The control electronics of a tracked robot need one carrier inside its closed hull.

- Datum: x along the hull toward the battery, from a line 57 mm past the middle of the first cross tube; y from the centre line.
- Support: two 40 mm wide cross tubes at x = -57 and 103, with M5 threads at (-57, 0), (103, -40) and (103, 40).
- Two motor drivers, 124 x 72 mm: M4 screws at x = -140 and -4, y = ±49. They give off heat.
- Four small units: M4 screws at x = 73 and 133, y = ±90 and ±136.
- A circuit board on four pressed-in posts, 4.2 mm across, at x = 16.5 and 79.5, y = ±50.
- Two M5 cable pillars at (-100, 0) and (132, 0).
- It goes in from above, after the motors. These stand beyond y = ±99 up to x = 42. The hull's mouth ends at y = ±163, and the battery begins at x = 154.
- The units weigh 1.3 kg together. Jolts of 2 g.
- 200 a year.

The motors are already in place when this plate goes in, so they set its outline. It is 180 mm wide between them, 9 mm clear on each side. From x = 60, past their ends, it widens to 312 mm for the four small units and still passes the hull's mouth. It ends at x = 142, 12 mm before the battery.

Aluminium, 5 mm thick, spreads the drivers' heat into the cross tubes, which matters in a closed hull. The same thickness gives the M4 and M5 threads 5 mm of metal, so the units screw straight in and no nuts have to be reached underneath.

Three screws hold it: one on the first tube and two on the second. Outline and holes are laser cut or drilled in one flat blank with 5 mm corners, and nothing is folded.

The part in build123d (millimetres):

```python
"""Deck."""

from build123d import *

def shifted(a, b):
    return (a[0] + b[0], a[1] + b[1])


CLEAR = {3: 3.4, 4: 4.5, 5: 5.5, 6: 6.6, 8: 9, 10: 11}  # ISO 273 clearance holes
CROSS_X = (-57, 103)
DECK_T = 5
PILLARS = [(-100, 0), (132, 0)]
DECK_X, DECK_STEP, DECK_Y = (-152, 142), 60, (90, 156)
DECK_SCREWS = [(CROSS_X[0], 0), (CROSS_X[1], -40), (CROSS_X[1], 40)]
DRIVER_X = -72
DRIVER_Y = 49
DRIVER_FEET = 68
BOARD_AT = (48, 0)
BOARD_HOLES = (31.5, 50)
BOARD_SCREWS = [(i * BOARD_HOLES[0], j * BOARD_HOLES[1]) for i in (-1, 1) for j in (-1, 1)]
UNIT_X = CROSS_X[1]
UNIT_FEET = 30
UNIT_Y = {"Contactor": 90, "Fuse box": 136, "Converter": -90, "Receiver": -136}
DECK_M4 = [(DRIVER_X + i * DRIVER_FEET, j * DRIVER_Y) for j in (-1, 1) for i in (-1, 1)] + [(UNIT_X + i * UNIT_FEET, y) for y in UNIT_Y.values() for i in (-1, 1)]

half = [(DECK_X[0], DECK_Y[0]), (DECK_STEP, DECK_Y[0]), (DECK_STEP, DECK_Y[1]), (DECK_X[1], DECK_Y[1])]
with BuildPart() as deck:
    with BuildSketch() as outline:
        Polygon(*[(x, -y) for x, y in half], *half[::-1], align=None)
        fillet(outline.vertices(), 5)
    extrude(amount=DECK_T)
    with Locations(*PILLARS):
        Hole(5 / 2)
    with Locations(*DECK_SCREWS):
        Hole(CLEAR[5] / 2)
    with Locations(*DECK_M4):
        Hole(4 / 2)
    with Locations(*[shifted(BOARD_AT, p) for p in BOARD_SCREWS]):
        Hole(4.2 / 2)

result = deck.part
```
